This is the barrel of a small air cylinder on a hire machine that gets knocked in transport. Start from the floor of a recess in the actuator's body, 25.1 across and 0.4 deep, where one end of the barrel sits. A loose clamp ring, bore 21 with 0.3 chamfers and three screws, must pull that end into the recess. The ring goes on from the other end. At 41.3 the barrel butts against the shoulder of a cylinder head. The head's spigot is 19.0 across and 5 long, with a round groove of radius 1.89 and floor diameter 17.95, centred 1.8 from the shoulder.

Inside runs a 19.05 U-cup, fitted from the recess end. Outside, a strapped-on magnetic switch must sense a magnet in the piston. Pressure is 10.3 bar, which pulls 294 N lengthways.

The switch needs a wall that doesn't screen the magnet, and the knocks want a tough one. 304 tube, drawn and then annealed, 20.83 by 19.05, gives both. Pressure stresses its 0.89 wall by only 1.03 × 19.05 / (2 × 0.89) = 11 MPa.

At the body end the wall is flared to 25, which fits the recess and gives the clamp ring a rim to pull on. The edge stretches by a fifth on the tube's outside and by 31% at its bore, which annealed 304 bears and a hard aluminium tube would not. It thins to 0.8 there. The flare's inner corner has a 1.2 radius, which leads the U-cup in; the outer root has 0.4.

At the head end the wall is rolled 0.55 deep into the spigot's groove. That holds the 294 N with no thread to weaken so thin a wall. It doesn't seal by itself: the spigot is 0.05 slack in the bore and has no O-ring, so the groove is wetted with anaerobic sealant just before rolling, and the joint is leak-tested before the barrel goes on the body. The tube is cut and honed first, and the clamp ring is slipped on before rolling.

CAD program (build123d, mm):

```python
"""Main tube."""

from build123d import *

BORE = 19.05  # 3/4 inch
TUBE_D = 20.83  # 0.82 inch
WALL = (TUBE_D - BORE) / 2
MAIN_TUBE_L = 41.3
FLARE_D, FLARE_T = 25, 0.8  # the wall, turned outward and thinned by the stretch
FLARE_ROOT_R = 0.4
FLARE_MOUTH_R = FLARE_ROOT_R + FLARE_T  # leads the U-cup in
ROLL_AT, ROLL_DEPTH, ROLL_R = 1.8, 0.55, 1  # the rolled groove, from the tube's end
BEAD_R = ROLL_R + WALL
ROLL_CENTRE = TUBE_D / 2 - ROLL_DEPTH + ROLL_R
length = MAIN_TUBE_L

with BuildPart(mode=Mode.PRIVATE) as barrel:
    with BuildSketch(Plane.XZ) as wall:
        with Locations((BORE / 2, 0)):
            Rectangle(WALL, length, align=Align.MIN)
            Rectangle((FLARE_D - BORE) / 2, FLARE_T, align=Align.MIN)
        fillet(wall.vertices().sort_by_distance((BORE / 2, 0))[0], FLARE_MOUTH_R)
        fillet(wall.vertices().sort_by_distance((TUBE_D / 2, FLARE_T))[0], FLARE_ROOT_R)
        with Locations((ROLL_CENTRE, length - ROLL_AT)):
            Circle(BEAD_R)
            Circle(ROLL_R, mode=Mode.SUBTRACT)
        with Locations((TUBE_D / 2, length / 2)):
            Rectangle(TUBE_D, length, align=Align.MIN, mode=Mode.SUBTRACT)
        with Locations((0, length)):
            Rectangle(TUBE_D, length, align=Align.MIN, mode=Mode.SUBTRACT)
    revolve(wall.sketch, Axis.Z)

result = barrel.part
```
